- Two of these clasp a radiometer on a buoy and anchor a safety wire, so the radiometer isn't lost if its joint works loose.
- The radiometer has an anodised band, Ø40 and 41 mm long, with no shoulder of its own. It must not be drilled. Toward the joint the housing narrows to Ø36 for 32 mm, then widens to Ø42.
- A flush sealing screw sits in the band, 5 mm from the end away from the joint, and must stay within reach. Its countersink leaves 32 mm for the collar.
- The wire is 1.5 mm thick and runs roughly along the radiometer. Its end carries a swaged stop sleeve, Ø4 × 5.
- Load: the weight of a radiometer, up to 10 N, with a jerk on top.
- The buoy's folded arms pass 40 mm from the radiometer's axis.
- It must come off for calibration with a hex key.
- Lake water, outdoors. 160 a year, and one part number is preferred.

The band gives nothing to hook onto, so the collar holds by friction. If it slips, the wire draws it toward the joint, where the Ø42 end can't pass its Ø40 bore. Each half stops 0.5 mm short of the middle, so 1 mm stays open between the two and the screws really clamp the band.

To keep one part number, one ear has a clearance hole and the other an M3 thread. Two equal halves, one turned round, then fit together with two M3 screws. A flat spot under each head gives it a square seat.

The halves are milled from 6061 and anodised like the band. They are 24 mm high, which leaves the sealing screw free, with a wall of 3.5 mm. The ears reach 28 mm from the axis, well inside the 40 mm that the folded arms leave.

A small rib on the back carries a Ø2.5 hole parallel to the axis. The wire passes through it and the Ø4 sleeve can't follow. The rib gives the hole metal all round without thickening the whole collar.

The model, in OpenSCAD:

```openscad
// Collar half. Two make the collar that takes a sensor's safety wire: one ear is drilled, the other tapped.

$fn = 96;

LEAD_IN = 0.5;
CLEAR = 3.4;  // clearance hole for an M3 screw
WIRE_HOLE = 2.5;
FRONT_D = 40;
COLLAR_D = 47;
COLLAR_H = 24;
COLLAR_GAP = 0.5;
COLLAR_EAR = 28;
COLLAR_EAR_T = 7;
COLLAR_SCREW_X = 24;
COLLAR_SEAT = 6;
COLLAR_SPOT = 6.4;
COLLAR_R = 3.2;
COLLAR_RIB_R = 2.5;
ARC_STEPS = 48;

UP = [0, 0, 0];
ALONG_Y = [-90, 0, 0];

// A hole from its mouth, with a flat floor.
module drill(at, turn, d, depth) {
    translate(at) rotate(turn) translate([0, 0, -1])
        cylinder(d = d, h = depth + 1);
}

// Points of an arc, without its last one.
function arc(centre, r, from, to) = [
    for (i = [0 : ARC_STEPS - 1])
        let (a = from + (to - from) * i / ARC_STEPS)
            centre + r * [cos(a), sin(a)]
];

// Centres of the fillets between ear and collar, and between collar and rib.
fillet_reach = COLLAR_D / 2 + COLLAR_R;
ear_y = COLLAR_EAR_T + COLLAR_R;
ear_fillet = [sqrt(pow(fillet_reach, 2) - pow(ear_y, 2)), ear_y];

rib = [0, COLLAR_D / 2];
rib_y = (pow(fillet_reach, 2) + pow(rib[1], 2) - pow(COLLAR_RIB_R + COLLAR_R, 2)) / (2 * rib[1]);
rib_fillet = [sqrt(pow(fillet_reach, 2) - pow(rib_y, 2)), rib_y];

// Directions in which the arcs touch.
ear_a = atan2(ear_fillet[1], ear_fillet[0]);
collar_a = atan2(rib_fillet[1], rib_fillet[0]);
rib_a = atan2(rib_fillet[1] - rib[1], rib_fillet[0]);

// Right side of the plan, from the bore's crown to the rib's, drawn in by inset.
function right_side(inset) =
    let (
        bore = FRONT_D / 2 + inset,
        gap = COLLAR_GAP + inset,
        ear = COLLAR_EAR - inset
    )
    concat(
        arc([0, 0], bore, 90, asin(gap / bore)),
        [[sqrt(bore * bore - gap * gap), gap], [ear, gap], [ear, COLLAR_EAR_T - inset]],
        arc(ear_fillet, COLLAR_R + inset, 270, 180 + ear_a),
        arc([0, 0], COLLAR_D / 2 - inset, ear_a, collar_a),
        arc(rib_fillet, COLLAR_R + inset, 180 + collar_a, 180 + rib_a),
        arc(rib, COLLAR_RIB_R - inset, rib_a, 90),
        [[0, rib[1] + COLLAR_RIB_R - inset]]
    );

function collar_plan(inset) =
    let (side = right_side(inset))
    concat(side, [for (i = [len(side) - 2 : -1 : 1]) [-side[i][0], side[i][1]]]);

// The plan at full height, with its top and bottom edges chamfered.
module collar_body() {
    layers = [
        [0, LEAD_IN],
        [LEAD_IN, 0],
        [COLLAR_H - LEAD_IN, 0],
        [COLLAR_H, LEAD_IN]
    ];
    n = len(collar_plan(0));
    points = [for (l = layers) for (p = collar_plan(l[1])) [p[0], p[1], l[0]]];
    sides = [
        for (k = [0 : len(layers) - 2]) for (i = [0 : n - 1])
            let (a = k * n + i, b = k * n + (i + 1) % n)
                each [[a, a + n, b + n], [a, b + n, b]]
    ];
    bottom = [for (i = [0 : n - 1]) i];
    top = [for (i = [n - 1 : -1 : 0]) (len(layers) - 1) * n + i];
    polyhedron(points = points, faces = concat([bottom, top], sides), convexity = 6);
}

difference() {
    collar_body();
    drill([0, COLLAR_D / 2, 0], UP, WIRE_HOLE, COLLAR_H + 1);
    drill([COLLAR_SCREW_X, 0, COLLAR_H / 2], ALONG_Y, CLEAR, COLLAR_EAR_T);
    drill([COLLAR_SCREW_X, COLLAR_SEAT + 1, COLLAR_H / 2], ALONG_Y, COLLAR_SPOT, COLLAR_D / 4);
    drill([-COLLAR_SCREW_X, 0, COLLAR_H / 2], ALONG_Y, 3, COLLAR_D / 4);
}
```
